Each of two wrist axes of a robot has a strain-wave reducer whose wave generator is turned by this shaft, at up to 6,000 r/min and 1.43 N m. From its rear end, a keyed pulley, or a keyed gear with a 3 mm spacer, takes the first 14 mm with its 8 mm bore, a 12 mm lip seal runs at 14 to 19, and a 12 x 24 x 6 bearing sits at 20.5 to 26.5; then come the generator (8 mm bore, keyed) at 29 to 43, a 3 mm spacer, and an 8 x 16 x 5 bearing at 46 to 51. Keys are 3 x 3 x 10, and 600 shafts are wanted a year.

Generator, spacer and front bearing have to stay tight together at speed, so the shaft clamps them. A collar of 15 mm between 26.5 and 29 is their stop on one side and the rear bearing's on the other. An M4 thread in the front end takes a screw and washer. The shaft ends at 50.7, 0.3 mm short of the bearing's face, so the screw presses on the stack and not on the shaft. A plain M4 washer doesn't manage that: at 9 mm it laps the bearing's 8 mm bore by only 0.5 a side, of which the ring's chamfer takes 0.2 or more, and under the 7.6 mm head of a button screw it would dish onto the shaft. So the washer is turned from C45, 10 mm outside, 4.3 inside and 1.2 thick, and laps the bore by 1 a side; an M4 x 8 screw still has 8 − 1.2 − 0.3 = 6.5 mm of thread.

C45 bar is turned, and the bearing and seal diameters are ground. That alone would leave the seal's track too soft: the lip runs at π × 12 × 6,000 / 60,000 = 3.8 m/s and wants at least 45 HRC, while plain C45 has about 200 HB, so it would wear a groove and leak. The 12 mm journal is therefore induction-hardened to 50 to 55 HRC before it is ground; the keyseats and the thread lie outside it and stay soft. The 12 mm journal is a light press in its bearing; the front end, 7.99, slides into the parts it carries, so they come off again.

Two milled keyseats, 1.8 deep, carry the torque. On the 6.2 mm that remains across a keyseat the shear is 16 × 1,430 / (π × 6.2³) = 31 MPa, low for this steel.

CAD program (CadQuery, mm):

```python
"""Input shaft. z = 0 is the front of the reducer's flange, 38 mm from the shaft's rear end; +z points to the shaft's front end."""

import cadquery as cq

PRESS = 0.005
SLIDING = 0.01
KEYS = {3: (1.8, 1.4), 5: (3, 2.3), 6: (3.5, 2.8)}  # square keys, DIN 6885: depth in the shaft and in the hub
KEY = 3
KEY_L = 10
KEY_INSET = 0.8
PITCH = {3: 0.5, 4: 0.7, 5: 0.8, 6: 1, 8: 1.25, 10: 1.5, 12: 1.75, 14: 2, 16: 2}
TAP_DRILL = {3: 2.5, 4: 3.3, 5: 4.2, 6: 5, 8: 6.8, 10: 8.5, 12: 10.2}
WAVE_FLANGE_T, WAVE_FLOOR = 9, 8
PULLEY_FLANGE_T, PULLEY_WIDTH, PULLEY_NOSE = 2, 11, 1
B688 = (8, 16, 5)
B6901 = (12, 24, 6)
PULLEY_L = PULLEY_FLANGE_T + PULLEY_WIDTH + PULLEY_NOSE
CAP_END, CAP_BEARING = 24, 11.5  # levels behind the front of the reducer's flange
SHAFT_D, SHAFT_JOURNAL, SHAFT_COLLAR, SHAFT_SCREW = 8, B6901[0], 15, 4
LEAD = 0.3
THREAD_L = 9

CAP_FACE = -WAVE_FLANGE_T
SHAFT_END, SHAFT_CLAMP = -CAP_END - PULLEY_L, WAVE_FLOOR + B688[2]
SHAFT_TIP = SHAFT_CLAMP - 0.3  # the end screw's washer, 10 x 4.3 x 1.2, bears on the front bearing and not on the shaft

# The journal is induction-hardened to 50 to 55 HRC for its lip seal, and then ground.
rear = SHAFT_D / 2
journal = (SHAFT_JOURNAL + PRESS) / 2
collar = SHAFT_COLLAR / 2
front = (SHAFT_D - SLIDING) / 2
shaft = (
    cq.Workplane("XZ")
    .polyline([
        (0, SHAFT_END),
        (rear - LEAD, SHAFT_END), (rear, SHAFT_END + LEAD), (rear, -CAP_END),
        (journal - LEAD, -CAP_END), (journal, -CAP_END + LEAD), (journal, -CAP_BEARING),
        (collar - LEAD, -CAP_BEARING), (collar, -CAP_BEARING + LEAD),
        (collar, CAP_FACE - LEAD), (collar - LEAD, CAP_FACE),
        (front, CAP_FACE), (front, SHAFT_TIP - LEAD), (front - LEAD, SHAFT_TIP),
        (0, SHAFT_TIP),
    ])
    .close()
    .revolve(360, (0, 0, 0), (0, 1, 0))
)

# keyseats for the wheel and the generator, on the shaft's +x side
key_depth = KEYS[KEY][0]
keyseats = (
    cq.Workplane("YZ", origin=(SHAFT_D / 2 - key_depth, 0, 0))
    .pushPoints([(0, start + KEY_INSET + KEY_L / 2) for start in (SHAFT_END, CAP_FACE)])
    .slot2D(KEY_L, KEY, 90)
    .extrude(key_depth + 1)
)
shaft = shaft.cut(keyseats)

# end screw: the thread is plain at its major diameter
shaft = (
    shaft
    .faces(">Z").workplane(origin=(0, 0, SHAFT_TIP))
    .hole(TAP_DRILL[SHAFT_SCREW], THREAD_L + 2 * PITCH[SHAFT_SCREW])
    .faces(">Z").workplane(origin=(0, 0, SHAFT_TIP))
    .hole(SHAFT_SCREW, THREAD_L)
)

result = shaft
```
